Two leg frames of a drone's landing gear must be kept from spreading, at the front and at the rear. From the middle of the tie, the legs' axes are 246.3 mm away on each side; the legs are 30 mm thick. Each has a stub with a 20.25 mm bore, which reaches to 60 mm from the leg's axis and has cross holes for M4 bolts at 28 and 50 mm from it. A hard landing at twice the laden weight pulls with 430 N. Two radars, 220 g together, hang at the front from clamps made for a 20 mm round bar, and rolled straps are stored at the rear. It is used outdoors; 240 are needed a year.

The pull is small, so stiffness in handling and the 20 mm bores decide the size. A 20 mm tube of 6061-T6 with a 1.5 mm wall has 74 mm2 left beside a bolt hole: 430 / 74 = 6 MPa. The bolts press on the hole walls with 430 / (2 x 2 x 4 x 1.5) = 18 MPa.

The bar is 452.7 mm long. Each end stops 20 mm short of the leg's axis, which keeps it clear of the leg and still leaves 40 mm inside the stub. Two 4.5 mm cross holes at each end keep the joint from rocking and put the outer one 8 mm from the end. Between the stubs the tube stays plain, so radar clamps and straps can go anywhere along it. It is sawn from stock tube, drilled in a jig and anodised.

The part in build123d (millimetres):

```python
"""Crossbar."""

from math import cos, radians, sin, tan
from build123d import *

HIGH = (Align.CENTER, Align.CENTER, Align.MAX)
BOTH = (-1, 1)
CLEAR = {3: 3.4, 4: 4.5, 5: 5.5, 6: 6.6, 8: 9, 12: 13}
MID = 620  # height of the frame's middle and of the arms
BEAM_H = 70
UNDER = MID - BEAM_H / 2
ROOT = (200, 350)
YAW = 33
LEG_LEAN = 14.5
LEG_AT = -20
CROSS_Z = 290
LEG_PLATE_T = 8
STUB_BOLTS = (28, 50)
CROSS_D, CROSS_WALL, CROSS_END = 20, 1.5, 20


def facing(point, normal):
    """A place whose z axis is the normal of the face there."""
    return Plane(point, z_dir=normal).location


def drilled(d, depth):
    Cylinder(d / 2, depth, align=HIGH, mode=Mode.SUBTRACT)


def polar(r, angle, centre=(0, 0)):
    return centre[0] + r * cos(radians(angle)), centre[1] + r * sin(radians(angle))


LEG_TOP_Z = UNDER - LEG_PLATE_T / 2


def leg_at(z):
    """The middle of the rear right leg at that height."""
    return (*polar(LEG_AT + (LEG_TOP_Z - z) * tan(radians(LEG_LEAN)), YAW, ROOT), z)


CROSS_X, CROSS_Y = leg_at(CROSS_Z)[:2]
CROSS_HOLES = [facing((s * (CROSS_X - x), CROSS_D / 2, 0), (0, 1, 0)) for s in BOTH for x in STUB_BOLTS]

with BuildPart() as bar:
    with BuildSketch(Plane.YZ):
        Circle(CROSS_D / 2)
        Circle(CROSS_D / 2 - CROSS_WALL, mode=Mode.SUBTRACT)
    extrude(amount=CROSS_X - CROSS_END, both=True)
    with Locations(*CROSS_HOLES):
        drilled(CLEAR[4], CROSS_D)

result = bar.part
```
